Inside a laboratory analyser, a microplate stops above the mains inlet, and this part must catch what drips from it (up to 30 ml of buffer or serum) and lead it away to the left. Measuring x leftwards from the right wall's inner face, y rearwards from a bulkhead's back and z up from the bench, the drips fall at x 18 to 104 and any y, the inlet fills x 46 to 74 and y 51 to 91 up to z 86, and the machine's floor has a drain hole at x 180, y 46. The wall offers two M3 threads at y 41 and 71, z 112, and the mains leads pass through a 28 mm hole in it at y 59, z 78; the rear panel stands at y 89, a fixed bridge crosses above z 107.5 from y 84 rearwards, and 200 are needed a year.

The tray has to fit between the inlet's top at 86 and the bridge at 107.5. I fold it from 1.5 mm aluminium 5052-H32, laser-cut and powder coated against buffer.

Its underside lies at 99 beside the wall and at 94 at the left end, which leaves 10 mm over the inlet. Front and rear lips are 7.5 mm high overall, so they end at least 1 mm under the bridge and keep liquid from running off toward the inlet's terminals. The left end has no lip. It lies at x 150, 76 mm past the inlet, so the liquid falls on the drain's side.

A tab folded up at the right takes both wall screws. Its bend is opened from 90 to 92 degrees, so that the floor falls by 5 mm to the left: on a level floor 30 ml could stand 2.5 mm deep over 147 x 82 mm, or run off at the open edge beside the tab. Drops that stay behind have to be wiped. Beside the tab the floor ends 3 mm short of the wall; a drop that found this gap would run down the wall, 46 mm from the inlet but as little as 6 mm from the mains leads' hole. Neutral-cure silicone therefore closes the gap from both ends of the tab to the lips once the tray is screwed on. It has to be cut, and laid anew, whenever the tray comes off.

The model, in CadQuery:

```python
"""Drip tray."""

import math
import cadquery as cq

clear = {2: 2.4, 2.5: 2.9, 3: 3.4, 4: 4.5, 5: 5.5, 6: 6.6}
thin = 1.5
right_x = 210
drip_x, drip_y, drip_z, drip_lip = 60, (162, 247), 99, 7.5  # roof over the mains inlet
drip_fall = 2  # degrees, to the left: the tab's bend is opened by as much
drip_screws = [(200, 112), (230, 112)]


def make_drip_tray():
    """Under the microplate's rear place; it falls to its open left end, on the side of the floor's drain.

    Here x runs to the right, with the wall's inner face at 210, and the bulkhead's back lies at y 159; z is the brief's.
    """
    edge, (front, back) = right_x - 2 * thin, (drip_y[0] + 2 * thin, drip_y[1] - 2 * thin)

    # floor with a flange along its front and back
    level = (
        cq.Workplane("YZ", origin=(drip_x, 0, 0))
        .polyline([
            (drip_y[0], drip_z + drip_lip),
            (drip_y[0], drip_z),
            (drip_y[1], drip_z),
            (drip_y[1], drip_z + drip_lip),
            (drip_y[1] - thin, drip_z + drip_lip),
            (drip_y[1] - thin, drip_z + thin),
            (drip_y[0] + thin, drip_z + thin),
            (drip_y[0] + thin, drip_z + drip_lip),
        ])
        .close()
        .extrude(edge - 2 - drip_x)
        .edges("|X and >>Z[1]").fillet(thin)
        .edges("|X and <Z").fillet(2 * thin)
    )
    floor = cq.Workplane("XY", origin=(drip_x, front, drip_z)).box(
        edge - drip_x, back - front, thin, centered=False
    )
    # tips the floor about the tab's foot
    level = level.union(floor).rotate((right_x, 0, drip_z), (right_x, 1, drip_z), -drip_fall)

    # tab, bent up from the floor's right edge
    fall = math.radians(drip_fall)
    reach = right_x - edge + 1
    start = (right_x - reach * math.cos(fall), drip_z - reach * math.sin(fall))
    inner_z = drip_z + thin * math.tan(math.pi / 4 - fall / 2)
    tab_y, tab_width = drip_screws[0][0] - 14, drip_screws[1][0] - drip_screws[0][0] + 22
    middle = tab_y + tab_width / 2
    tab = (
        cq.Workplane("XZ", origin=(0, tab_y, 0))
        .polyline([
            start,
            (right_x, drip_z),
            (right_x, drip_z + 19),
            (right_x - thin, drip_z + 19),
            (right_x - thin, inner_z),
            (start[0] - thin * math.sin(fall), start[1] + thin * math.cos(fall)),
        ])
        .close()
        .extrude(-tab_width)
        .edges(cq.selectors.NearestToPointSelector((right_x - thin, middle, inner_z))).fillet(thin)
        .edges(cq.selectors.NearestToPointSelector((right_x, middle, drip_z))).fillet(2 * thin)
    )

    screws = (
        cq.Workplane("YZ", origin=(right_x, 0, 0))
        .pushPoints(drip_screws)
        .circle(clear[3] / 2)
        .extrude(-thin)
    )
    return level.union(tab).cut(screws)


result = make_drip_tray()
```
